Every machine needs its name, supply data and serial number where an inspector can read them. This part carries them on the side wall of a robot's control cabinet.

- The wall is flat painted sheet, with four M4 nuts pressed in from behind on a 135 mm square.
- The screws have button heads 7.6 mm across.
- A space 200 x 200 mm is free round the nuts' middle.
- The text must be legible from 1 m.
- It carries no load, but is wiped down and splashed.
- It must be replaceable if the data change.
- 200 a year, each with its own number.

Since each plate has its own number, I want a cheap flat blank and no tool. It is a 150 mm square of 5052 aluminium, laser-cut with its four holes, and painted white as a ground for dark print. The alloy doesn't rust where wiping wears the paint at the edges.

At 1 mm it lies flat over the 135 mm between screws, and stands little proud of the wall. The 4.5 mm holes give the M4 screws half a millimetre for the scatter of the pressed-in nuts. Their middles are 7.5 mm from the edges, so the screw heads lie wholly on the plate with 3.7 mm to spare. Between the heads a field about 127 mm wide stays free for large print. Four screws and no glue let it be changed.

The part in OpenSCAD (millimetres):

```openscad
// Rating plate.

$fn = 96;

clear_m4 = 4.5;  // ISO 273, medium

// Rating plate
side = 150;
holes = 135;
t = 1;

eps = 0.01;

module grid_of(across, along) {
    for (x = [-1, 1], y = [-1, 1])
        translate([x * across / 2, y * along / 2, 0])
            children();
}

// A laser-cut rectangle
difference() {
    translate([-side / 2, -side / 2, 0])
        cube([side, side, t]);

    grid_of(holes, holes)
        translate([0, 0, -eps])
            cylinder(d = clear_m4, h = t + 2 * eps);
}
```
